- Turns inside a lens to swing its twelve iris blades together.
- Datum: a shoulder in the aluminium housing, facing forward; bore ahead of it 34 mm.
- A 1 mm wire ring, its wire centred 10.7 mm ahead at 17.1 mm radius, keeps the drive ring in.
- Blade pins, 1.2 mm, reach up to 1.4 mm ahead of the datum. As the iris closes, each goes 81° round the axis, from 13 mm radius in to 11.8 and out to 13.95 mm.
- The ring should turn 84° for this.
- An M1.6 screw with a 2.4 mm shank enters radially 7.8 mm ahead and turns it.
- A glass reaches in from the front: 27.2 mm across at 10.3 mm ahead, tapering to 24 mm at 3.5 mm.
- Keep a 21.4 mm light opening. Runs dry; only blade friction loads it.
- Yearly need: 5,000.

The glass reaching in makes this a cup: a 2.4 mm floor with a 21.4 mm opening, and a wall bored to 29 mm that clears the glass by 0.9 mm at its front end. The floor stays 1.1 mm behind the glass. At 33.95 mm outside and 10.3 mm long, the cup is short for its width, so the shoulder behind it and the wire ring ahead limit its tipping.

Brass C360 turns and mills cleanly and runs dry against aluminium. It is blackened because it lies beside the light path.

Twelve slots, 1.3 mm wide, are milled 1.6 mm deep in the floor, deeper than the pins reach. Each runs parallel to a radius, 8 mm to one side. Between the pin's first and last radius this offset adds 3° to its 81°, which makes the 84°. The inner ends run out into the opening.

The wall is 2.5 mm thick, so the 2.4 mm screw shank threads in fully and its tip stays out of the bore.

CAD program (FreeCAD, mm):

```python
"""Drive ring."""

from math import asin, degrees

import FreeCAD as App
import Part
from FreeCAD import Vector

PLAY = 0.05  # off the shafts, spigots and glasses inside the lens
EDGE = 0.3
SCREW = 1.6
OPENING = 21.4
BLADES = 12
BLADE_R = 13
BLADE_ARC = 145
PIN_HOLE = 1.3
DRIVE_Z, DRIVE_FLOOR_Z, DRIVE_TOP_Z, DRIVE_D, DRIVE_BORE = 66.7, 69.1, 77, 34, 29
CAM_OFFSET, CAM_FROM, CAM_TO, CAM_H = 8, 5.5, 11.8, 1.6  # slanted slots of the drive ring
COUPLING_Z = 74.5

CAM_ANGLE = BLADE_ARC - degrees(asin(CAM_OFFSET / BLADE_R))

outer = (DRIVE_D - PLAY) / 2
inner = OPENING / 2
bore = DRIVE_BORE / 2
floor = DRIVE_FLOOR_Z - DRIVE_Z
top = DRIVE_TOP_Z - DRIVE_Z

profile = [
    Vector(inner + EDGE, 0, 0),
    Vector(outer - EDGE, 0, 0),
    Vector(outer, 0, EDGE),
    Vector(outer, 0, top - EDGE),
    Vector(outer - EDGE, 0, top),
    Vector(bore + EDGE, 0, top),
    Vector(bore, 0, top - EDGE),
    Vector(bore, 0, floor),
    # inner edge of the floor
    Vector(inner + EDGE, 0, floor),
    Vector(inner, 0, floor - EDGE),
    Vector(inner, 0, EDGE),
]
ring = Part.Face(Part.makePolygon(profile + profile[:1])).revolve(
    Vector(0, 0, 0), Vector(0, 0, 1), 360
)

r = PIN_HOLE / 2
a = Vector(CAM_FROM, CAM_OFFSET - r, 0)
b = Vector(CAM_TO, CAM_OFFSET - r, 0)
c = Vector(CAM_TO, CAM_OFFSET + r, 0)
d = Vector(CAM_FROM, CAM_OFFSET + r, 0)
outline = Part.Wire([
    Part.LineSegment(a, b).toShape(),
    Part.Arc(b, Vector(CAM_TO + r, CAM_OFFSET, 0), c).toShape(),
    Part.LineSegment(c, d).toShape(),
    Part.Arc(d, Vector(CAM_FROM - r, CAM_OFFSET, 0), a).toShape(),
])
slot = Part.Face(outline).extrude(Vector(0, 0, CAM_H))
slots = [
    slot.rotated(Vector(0, 0, 0), Vector(0, 0, 1), CAM_ANGLE + i * 360 / BLADES)
    for i in range(BLADES)
]

coupling_hole = Part.makeCylinder(
    SCREW / 2, 4, Vector(DRIVE_D / 2, 0, COUPLING_Z - DRIVE_Z), Vector(-1, 0, 0)
)

result = ring.cut(slots).cut(coupling_hole)
Part.show(result)
```
